Softens the end of travel of a pneumatic piston, one at each face. Measurements are from the piston's axis and its faces.

- Front: sits in a neck on the steel rod, 19 mm across and 1.5 mm wide, directly against the piston. To get there it must pass over the 19.96 mm rod.
- Rear: sits on a 19 mm pilot, 3 mm long. A coil spring, 20.1 mm inside and 22.9 mm outside, presses on it with 23 to 37 N and needs part of the pilot for centring.
- Opposing faces: flat rings that begin at 26.5 mm across in front and 25.1 mm at the rear, inside a 32 mm bore. A slot 2 mm wide and 1 mm deep runs outward across the front one. It feeds the air that drives the piston, so its outer end must stay open when the ring lands on it.
- Load: about 0.2 kg arriving up to 5 times a second, then as much as 453 N steady at the rear.
- Grease and air, 0 to 60 °C.
- 10,000 a year.

Both places take the same flat ring, so there is one part to stock. The neck sets its thickness at 1.5 mm, which also leaves half the rear pilot to centre the spring.

The bore is 18.6 mm, 0.4 mm smaller than the neck and pilot, so the ring grips without glue. Rubber stretches over the rod when the front ring is fitted.

The outside is 29 mm. That overlaps the front landing face by about 1.25 mm all round and the rear one by almost 2 mm, and leaves 1.5 mm to the bore for the rubber to spread and for the air from the front slot. The steady 453 N rests on π/4 x (29² - 25.1²) = 166 mm², or 2.7 MPa.

A flat ring needs no mould. It is cut from nitrile rubber (NBR) sheet on a steel-rule die. Natural rubber would swell in the grease and lose its grip. How it lasts under full-speed blows has to be tested.

CAD program (OpenSCAD, mm):

```openscad
// Cushion ring.

$fn = 96;

neck_d = 19;
cushion_d = 29;
cushion_grip = 0.4;
cushion_t = 1.5;
outer_d = cushion_d;
bore = neck_d - cushion_grip;
height = cushion_t;

module ring() {
    linear_extrude(height)
        difference() {
            circle(d = outer_d);
            circle(d = bore);
        }
}

ring();
```
